Each leg of a yacht's guard rail needs a foot on the cockpit floor. The leg is a vertical stainless tube, 28.575 outside with a 1.5 wall, and its end stops 8 above the floor. In the left leg, two 7 mm engine cables come down side by side inside the tube and must pass on through the floor, which is up to 35 thick and open below.

A 500 N pull on top of the rail reaches the foot as about 110 N, fore and aft. The tube must not lift or rattle. The pedestal's round base, 14 high at its edge, comes within 35 of the leg's axis on the inboard side. Expect salt water, sun and bare feet. We need 400 a year, identical for left and right.

The foot locates the tube, passes the cables and spreads a small side load, so plastic is strong enough. I choose black acetal, which takes up little water, and mill it; 400 a year don't pay for a mould.

A 29 mm socket takes the tube down to a floor 8 thick. A 22 mm hole through that floor passes both cables, which are 14 across together, and still leaves a ledge under the tube's wall.

The body is 48 across and 32 high. It runs out to a rounded toe and heel, 68 overall, with an M6 bolt hole 23 from the axis in each. The bolts thus stand in line with the load, and the inboard side stays 24 from the axis, clear of the base. Their heads sit in 13 mm recesses on a flange 12 thick. An M6 set screw in the side, 20 up, locks the tube. The top edge is rounded by 6 for bare feet. Bare toes meet the flange's upper edge first, 12 up at toe and heel, and a square edge there would hurt them. It is rounded by 3, which stops 0.3 short of the bolt recesses.

CAD program (FreeCAD, mm):

```python
"""Guard foot."""

from math import sqrt

import FreeCAD as App
import Part
from FreeCAD import Vector

GUARD_HOLE = 29
FOOT_FLOOR = 8
FOOT_D, FOOT_H, FOOT_TOE, FOOT_T, FOOT_ROUND = 48, 32, 39, 12, 6
FOOT_BOLT_Y, FOOT_SCREW_Z = 23, 20  # a heel like the toe, a bolt in each, and a set screw at the side
CABLE_HOLE = 22
FLANGE_ROUND, FLANGE_INSET = 3, 0.1  # the flange's sides start just inside the body, so that the two join cleanly


def foot_outline():
    r = FOOT_D / 2 - FLANGE_INSET
    c = r / FOOT_TOE
    x, y = r * sqrt(1 - c * c), r * c
    toe, heel = Vector(0, FOOT_TOE, 0), Vector(0, -FOOT_TOE, 0)
    return Part.Wire([
        Part.Arc(Vector(x, -y, 0), Vector(r, 0, 0), Vector(x, y, 0)).toShape(),
        Part.LineSegment(Vector(x, y, 0), toe).toShape(),
        Part.LineSegment(toe, Vector(-x, y, 0)).toShape(),
        Part.Arc(Vector(-x, y, 0), Vector(-r, 0, 0), Vector(-x, -y, 0)).toShape(),
        Part.LineSegment(Vector(-x, -y, 0), heel).toShape(),
        Part.LineSegment(heel, Vector(x, -y, 0)).toShape(),
    ])


def top_edges(shape):
    return max(shape.Faces, key=lambda f: f.CenterOfMass.z).Edges


flange = Part.Face(foot_outline()).extrude(Vector(0, 0, FOOT_T))
tip_edges = [e for e in flange.Edges if abs(e.CenterOfMass.y) > FOOT_TOE - 0.01]
flange = flange.makeFillet(FOOT_ROUND + 2, tip_edges)
flange = flange.makeFillet(FLANGE_ROUND, top_edges(flange))

body = Part.makeCylinder(FOOT_D / 2, FOOT_H)  # from the floor up, past the flange's round
body = body.makeFillet(FOOT_ROUND, top_edges(body))
part = flange.fuse(body).removeSplitter()

part = part.cut(Part.makeCylinder(CABLE_HOLE / 2, FOOT_H))
part = part.cut(Part.makeCylinder(GUARD_HOLE / 2, FOOT_H - FOOT_FLOOR, Vector(0, 0, FOOT_FLOOR)))
for y in (-FOOT_BOLT_Y, FOOT_BOLT_Y):
    part = part.cut(Part.makeCylinder(6.6 / 2, FOOT_H, Vector(0, y, 0)))
    part = part.cut(Part.makeCylinder(13 / 2, FOOT_H - FOOT_T, Vector(0, y, FOOT_T)))

screw_hole = Part.makeCylinder(6 / 2, FOOT_D / 2, Vector(0, 0, FOOT_SCREW_Z), Vector(1, 0, 0))

result = part.cut(screw_hole).removeSplitter()
Part.show(result)
```
